- Job: hide and protect lamps and an infrared receiver on top of a window cleaning robot, while their light and the remote's signal pass.
- Datum: the foot of a tapered recess, on its centre line; distances run along its flat floor.
- The opening over the lamps is 15 mm wide and 12 mm long, centred 19 mm from the datum.
- Free floor: from 4 to 50 mm on the centre line, with an arc of vent holes beyond. It is 37 mm wide at the near end and 58 mm wide at 46 mm.
- On this floor the shell has a plinth for the window, 1.2 mm high. It reaches 1.3 mm beyond the window's outline, and its seat is 0.8 mm deep, with 0.15 mm of play all round.
- Splashes of dirty water, sunlight, 0 to 40 °C. No load but a finger.
- It is seen from above and should look like one dark panel.
- 60,000 a year.

A flat floor and no load call for sheet rather than a moulding. The window is 1 mm polycarbonate, tinted dark but clear to infrared, with an adhesive back, and is cut with a punch and matched die. This holds its size to about 0.1 mm, so it drops into the seat, which has 0.3 mm of play across. A steel-rule die strays by 0.25 to 0.4 mm, and some windows would jam above the seat's floor, where the adhesive can't seal.

Its outline follows the recess: 42 mm long, widening from 31 to 50 mm, with a bowed far edge that runs with the vent holes. This leaves an even margin of about 4 mm at the sides, so the panel looks deliberate and does not touch the recess's walls.

The opening lies well inside. At least 7 mm of sheet surrounds it for the adhesive, which keeps splashes out. The four corners are rounded to 2 mm, because a sharp corner is where a glued sheet starts to peel.

CAD program (CadQuery, mm):

```python
"""Window. Its origin is on the floor of the plinth's seat, 0.4 mm above the datum; Y runs along the recess."""

import cadquery as cq

WINDOW_V, WINDOW_W, WINDOW_APEX, WINDOW_T = (5.6, 42.4), (15.3, 24.8), 47.8, 1

(near, far), (narrow, wide) = WINDOW_V, WINDOW_W

window = (
    cq.Workplane("XY")
    .moveTo(wide, far)
    .lineTo(narrow, near)
    .lineTo(-narrow, near)
    .lineTo(-wide, far)
    .threePointArc((0, WINDOW_APEX), (wide, far))
    .close()
    .extrude(WINDOW_T)
    .edges("|Z")
    .fillet(2)
)

result = window
```
